This plate joins a sack gripper to a robot's wrist. Datum: the wrist's axis, x across and y to the rear.

- Wrist: ISO 9409-1-125-6-M10, first bolt on the x axis, 10 mm dowel at the front. M10 × 25 socket screws come from below, through a 1.5 mm sheet above the plate; their heads must not stand out.
- A centring ring with a pilot 70.08 mm across and 12 long is pressed in from above.
- Below lies the frame's 5 mm top plate, 494 × 310 mm, with M8 screws from below at (±56, ±122) and (±154, ±100). They reach 18 mm past it. Two 6 mm dowels locate it at (±115, 115).
- Two inlets, 28 mm across the corners of their nuts, hang through at (149, 0) and (149, 55). Fingers need 30 mm between them and the axis side.
- It carries 125 kg, with sideways jerks of 5 m/s².
- Keep it light; 200 a year.

Thickness comes from the wrist bolts: a 10 mm head sunk by 1 mm, with 9 mm left under it, makes 20 mm. That also gives the M8 screws 18 mm of thread, more than twice their diameter, which suits aluminium. In 6061 the plate weighs about 4 kg; steel would be 12 kg.

The outline, 326 × 310 mm, is cut from tooling plate and just takes in the outer screws. Notches 172 mm long cut both sides back to 105 mm from the axis. The right one clears the inlets and leaves 30 mm for fingers; the left one saves another 0.5 kg.

The 70 mm bore is milled, and all holes are then made in a jig that locates in it, so bolts, dowels and ring share one centre. Dowel holes are reamed 0.02 mm under size for a press fit. The plate is anodised with its fits masked.

CAD program (FreeCAD, mm):

```python
"""Flange."""

from math import cos, radians, sin

import FreeCAD as App
import Part
from FreeCAD import Vector

LEAD_IN = 0.5
CLEARANCE = {4: 4.5, 5: 5.5, 6: 6.6, 8: 9, 10: 11}


def polar(r, angle, about=(0, 0)):
    return (about[0] + r * cos(radians(angle)), about[1] + r * sin(radians(angle)))


def circle_of(d, count, start=0):
    return [polar(d / 2, start + k * 360 / count) for k in range(count)]


def corners(x, y, about=(0, 0)):
    return [(about[0] + i * x, about[1] + j * y) for i, j in ((1, 1), (-1, 1), (-1, -1), (1, -1))]


FLANGE, FLANGE_T, FLANGE_CHAMFER = (326, 310), 20, 5
FLANGE_WAIST, FLANGE_NOTCH, FLANGE_NOTCH_R = 105, 172, 16
FLANGE_SCREWS = corners(56, 122) + corners(154, 100)  # M8 threads; the screws come from below, through the frame's top plate
FLANGE_DOWELS, FLANGE_DOWEL_D = [(115, 115), (-115, 115)], 6  # both at the rear, so that the flange goes on one way only
DOWEL_PRESS = 0.02  # undersize reamers
WRIST_PCD = 125
WRIST_DOWEL_D = 10
WRIST_BOLTS, WRIST_DOWEL = circle_of(WRIST_PCD, 6), polar(WRIST_PCD / 2, -90)
WRIST_BORE, WRIST_BORE_DEPTH = 18, 11  # for the bolt heads
RING_SEAT = 70


def block(x, y, about=(0, 0)):
    """A plate of the flange's thickness, centred on a point."""
    return Part.makeBox(x, y, FLANGE_T, Vector(about[0] - x / 2, about[1] - y / 2, 0))


def upright(shape):
    """The edges of a block along Z."""
    return [e for e in shape.Edges if e.BoundBox.ZLength > FLANGE_T / 2]


def holes(shape, points, d):
    """Through holes along Z."""
    return shape.cut([Part.makeCylinder(d / 2, FLANGE_T + 2, Vector(x, y, -1)) for x, y in points])


def bore(shape, at, way, d, depth):
    """A flat-bottomed hole from a point along a direction."""
    return shape.cut(Part.makeCylinder(d / 2, depth, Vector(*at), Vector(*way)))


def countersink(shape, at, way, d, across):
    """A 90 degree mouth on a hole that starts at a point and runs along a direction."""
    return shape.cut(Part.makeCone(across / 2, d / 2, (across - d) / 2, Vector(*at), Vector(*way)))


flange = block(*FLANGE)
flange = flange.makeChamfer(FLANGE_CHAMFER, upright(flange))
for s in (1, -1):
    notch = block(FLANGE[0] - 2 * FLANGE_WAIST, FLANGE_NOTCH, (s * FLANGE[0] / 2, 0))
    flange = flange.cut(notch.makeFillet(FLANGE_NOTCH_R, upright(notch)))
flange = holes(flange, [(0, 0)], RING_SEAT)
flange = countersink(flange, (0, 0, FLANGE_T), (0, 0, -1), RING_SEAT, RING_SEAT + 2 * LEAD_IN)
flange = holes(flange, WRIST_BOLTS, CLEARANCE[10])
for x, y in WRIST_BOLTS:
    flange = bore(flange, (x, y, 0), (0, 0, 1), WRIST_BORE, WRIST_BORE_DEPTH)
flange = holes(flange, [WRIST_DOWEL], WRIST_DOWEL_D - DOWEL_PRESS)
flange = holes(flange, FLANGE_DOWELS, FLANGE_DOWEL_D - DOWEL_PRESS)
flange = holes(flange, FLANGE_SCREWS, 8)

result = flange.removeSplitter()
Part.show(result)
```
